- A lever inside a steel instrument body needs an axle that is fitted from the right side once the lever is in place, and can be taken out again.
- Depths from the body's right face: a 10.2 mm recess to 2 mm; a 4 mm bore to 6.4 mm; the lever's slot from 6.4 to 14.6 mm; then an M3 hole, 6.8 mm deep.
- The lever is 8 mm wide with a 4 mm bore. It swings under 8 degrees each way and must stay free in its slot.
- Load: 13 N down on each of two equal arms, so 26 N on the axle. It acts up to 3.5 mm right of the lever's middle.
- The foot below reaches 2.5 mm beyond the right face; nothing may stand out further.
- Greased, indoors, 15 to 35 °C.
- 200 pieces a year.

The axle goes in from one side and must not clamp the lever, so I make it a shoulder screw.

The 3.97 mm shank is 12.7 mm long. Its end seats on the slot's far wall while the head is still 0.1 mm off the recess floor. If the head seated first, tightening would draw the slot's walls together, and the lever has only 0.1 mm of room on each side.

The lever turns on the shank with 0.03 mm of clearance, and the shank rests in the body's 4 mm bore near the head, where most of the load falls. Even with all 26 N at mid span, bending is 26 x 8.2/4 = 53 Nmm, or 9 N/mm².

It is turned in one piece from 303 bar, which needs no plating that would change the fit. A 0.9 mm relief behind the M3 thread lets the shoulder seat flat. The 10 mm head has a screwdriver slot and stands 0.4 mm out of the body. Thread locker holds it.

The model, in CadQuery:

```python
"""Pivot screw. z = 0 is the floor of the body's recess, 2 mm in from the right face; z points out of the body."""

import cadquery as cq

WIDTH = 35
HALF = WIDTH / 2
RUN_OUT = 0.9  # a turned thread ends this far from a shoulder
PIVOT, PIVOT_D, PIVOT_HEAD, PIVOT_SINK = (7, -10.5, 28), 4, 10, 2
LEVER_W = 8
LEVER_PLAY = 0.1
STUD_L = 5.8


def turned(*steps):
    """Revolves (diameter, z) points about the z axis."""
    points = [(0, steps[0][1]), *[(d / 2, z) for d, z in steps], (0, steps[-1][1])]
    return cq.Workplane("XZ").polyline(points).close().revolve(360, (0, 0, 0), (0, 1, 0))


def stud(d, pitch, length, shoulder=0):
    """Points of a thread under a shoulder, with its chamfer and relief."""
    root, relief = round(d - 1.4 * pitch, 1), shoulder - max(RUN_OUT, round(1.8 * pitch, 1))
    tip = shoulder - length
    return (root, tip), (d, tip + (d - root) / 2), (d, relief), (root, relief), (root, shoulder)


def driver_slot(z, width, depth):
    return cq.Workplane("XY", origin=(0, 0, z - depth)).box(12, width, depth, centered=(True, True, False))


TUNNEL = (PIVOT[0] - LEVER_W / 2 - LEVER_PLAY, PIVOT[0] + LEVER_W / 2 + LEVER_PLAY)
PIVOT_L = HALF - PIVOT_SINK - TUNNEL[0]

screw = turned(*stud(3, 0.5, STUD_L, -PIVOT_L), (PIVOT_D - 0.03, -PIVOT_L), (PIVOT_D - 0.03, 0.1), (PIVOT_HEAD, 0.1),
               (PIVOT_HEAD, PIVOT_SINK - 0.2), (PIVOT_HEAD - 1.2, PIVOT_SINK + 0.4))
screw = screw.cut(driver_slot(PIVOT_SINK + 0.4, 1.2, 1))

result = screw
```
